Background: in a small hot-air engine a glass cylinder stands on the chamber's top plate. This part holds it upright and leads the chamber's air to the piston.

Heights are from the plate's upper face, on the cylinder's axis.

- The plate is 2.66 mm thick, with an M10 x 0.5 hole. Nothing may stand below its underside.
- An 11 x 1 mm O-ring seals on the upper face.
- The glass is 12.7 mm outside, 9.5 mm in bore and 19 mm long.
- The piston's lower end travels from 4.5 to 12.5 mm and its upper end from 12.5 to 20.5 mm. The glass must cover all of that, with 0.5 mm to spare at each end.
- The air passage is at least 30 mm² in area.
- Air-tight at 0.03 bar, which lifts the glass with 0.4 N.
- A column stands 10.7 mm from the axis.
- Yearly number: 1,000.

The seat's height comes from the piston's travel. With the glass standing at 2.5 mm it ends at 21.5 mm, which leaves 2 mm below the piston and 1 mm above it.

The part is turned from brass bar. The seat is bored to 13.0 mm and is 4.5 mm deep, giving 0.15 mm all round for epoxy. The glue both seals and holds: 0.4 N on some 180 mm² is next to nothing.

A 7 mm port gives 38 mm² of passage. It leaves a ledge under the glass and still 1.15 mm of wall at the thread's relief. The spigot matches the plate's thickness, so it ends flush.

Under the 18.5 mm foot a groove 0.8 mm deep squeezes the 1 mm O-ring by 20%, with 1.7 mm of brass left between groove and seat. The foot clears the column by about 1.5 mm. The outside tapers in a curve to a lip with a 0.7 mm wall.

The part in FreeCAD (millimetres):

```python
"""Cylinder base."""

import FreeCAD as App
import Part
from FreeCAD import Vector

CORD, GROOVE_W, GROOVE_H = 1, 1.3, 0.8  # face O-rings, squeezed 20%
FOOT_RING = 11
RELIEF_W, RELIEF_H = 0.9, 0.35  # behind the fine threads
PLATE_T = 2.66
BASE_D, BASE_FOOT, BASE_H, BASE_TOP, BASE_LIP, BASE_FLARE = 18.5, 2.3, 7, 14.4, 0.6, (7.9, 4.4)
BASE_THREAD, PORT_D, GLASS_SEAT, GLUE_GAP = 10, 7, 2.5, 0.3  # the glass is set in epoxy
GLASS_D = 12.7


def groove_radius(ring):
    return (ring + CORD) / 2 + 0.1


def ring_groove(ring):
    """The room of a face groove for an O-ring of that bore, up from z = 0."""
    outer = Part.makeCylinder(groove_radius(ring) + GROOVE_W / 2, GROOVE_H)
    inner = Part.makeCylinder(groove_radius(ring) - GROOVE_W / 2, GROOVE_H)
    return outer.cut(inner)


def spigot_outline(thread, bore):
    """A fine-threaded spigot as long as the cold plate is thick, from its bore round to the shoulder."""
    r, root = thread / 2, thread / 2 - RELIEF_H
    return [(bore / 2, -PLATE_T), (root, -PLATE_T), (r, RELIEF_H - PLATE_T), (r, -RELIEF_W), (root, -RELIEF_W), (root, 0)]


def points(outline):
    return [Vector(x, 0, z) for x, z in outline]


r, lip, seat = BASE_D / 2, (BASE_TOP / 2, BASE_H - BASE_LIP), (GLASS_D + GLUE_GAP) / 2
spigot = spigot_outline(BASE_THREAD, PORT_D)
outside = Part.makePolygon(points([*spigot, (r, 0), (r, BASE_FOOT)]))
flare = Part.Arc(*points([(r, BASE_FOOT), BASE_FLARE, lip])).toShape()
inside = Part.makePolygon(
    points([
        lip,
        (lip[0], BASE_H),
        (seat, BASE_H),
        (seat, GLASS_SEAT),
        (PORT_D / 2, GLASS_SEAT),
        spigot[0],
    ])
)
profile = Part.Face(Part.Wire([*outside.Edges, flare, *inside.Edges]))
base = profile.revolve(Vector(0, 0, 0), Vector(0, 0, 1), 360).cut(ring_groove(FOOT_RING))

result = base
Part.show(result)
```
